Operators reach a shuttle's controls at its rear end, under a crossbar. A panel there must hold five devices in one row.

- Crossbar: underside 78 mm above the running surface, outer edge 28 mm ahead of the panel's outer face. Nothing may stand out past that edge. Two 28 mm holes go through the crossbar over the panel's ends, at x = ±67; along the panel's top edge there is steel to weld to only from x = -53 to 53.
- Guide rollers limit the width to x = ±104.
- Stop button: 16 mm body, 30 mm head, 27 mm proud, for panels up to 4 mm.
- Reset button: 16 mm body, 18 mm rim.
- Aerial: M12, 36 mm wide.
- Release socket: 16 mm body, 20 mm rim.
- Key switch: 19 mm body with flats 17 mm apart, 22 mm rim.
- Someone may hit the stop button with 150 N.
- Keep the lower edge at least 25 mm above the running surface.

The shop needs 300 a year.

A flat plate hanging from the crossbar is enough. I make it 4 mm thick, the most the stop button can clamp. The weld along its top edge ends at the crossbar's holes, at x = ±53, so the stop button hangs just past the end of the weld. A 150 N blow there, 24 mm below the weld, bends the plate to about 68 MPa even if only the last 20 mm of weld take it, so S235 will do.

All five holes lie at a height of 54 mm. The aerial, the widest device, then ends 6 mm below the crossbar. The stop button is at one end, at x = 60, and the key switch at the other, at x = -60, with reset, aerial and socket between them. The reset button's rim and the aerial stay 4 mm apart.

The key switch's hole is 19.2 mm with flats 17.2 apart, so the switch can't turn with its key. The plate is 44 high and ends 34 mm above the running surface, with 8 mm radii on its lower corners. It is laser-cut, and small enough to tumble, which takes the edges off where hands reach in.

The part in FreeCAD (millimetres):

```python
"""Control panel, drawn lying flat: y is the height above the running surface, and z points out toward the operator."""

import FreeCAD as App
import Part
from FreeCAD import Vector

BAR_TOP = 88
BAR_T = 10
PANEL_T = 4
PANEL_W = 156
PANEL_H = 44
PANEL_Z = 54
PANEL_X = {"stop": 60, "reset": 31, "aerial": 0, "release": -32, "key": -60}
PANEL_HOLES, KEY_FLATS = {"stop": 16.2, "reset": 16.2, "aerial": 12.2, "release": 16.2, "key": 19.2}, 17.2


def drill(x, y, d):
    """A cutter along z for a hole through the panel."""
    return Part.makeCylinder(d / 2, 3 * PANEL_T, Vector(x, y, -PANEL_T))


top, half = BAR_TOP - BAR_T, PANEL_W / 2
key_hole = drill(PANEL_X["key"], PANEL_Z, PANEL_HOLES["key"]).common(
    Part.makeBox(KEY_FLATS, PANEL_H, 3 * PANEL_T,
                 Vector(PANEL_X["key"] - KEY_FLATS / 2, PANEL_Z - PANEL_H / 2, -PANEL_T)))

panel = Part.makeBox(PANEL_W, PANEL_H, PANEL_T, Vector(-half, top - PANEL_H, 0))
lower_corners = [e for e in panel.Edges
                 if abs(e.CenterOfMass.z - PANEL_T / 2) < 0.001
                 and abs(e.CenterOfMass.y - (top - PANEL_H)) < 0.001]
panel = panel.makeFillet(8, lower_corners)
for name in ("stop", "reset", "aerial", "release"):
    panel = panel.cut(drill(PANEL_X[name], PANEL_Z, PANEL_HOLES[name]))
panel = panel.cut(key_hole)

result = panel
Part.show(result)
```
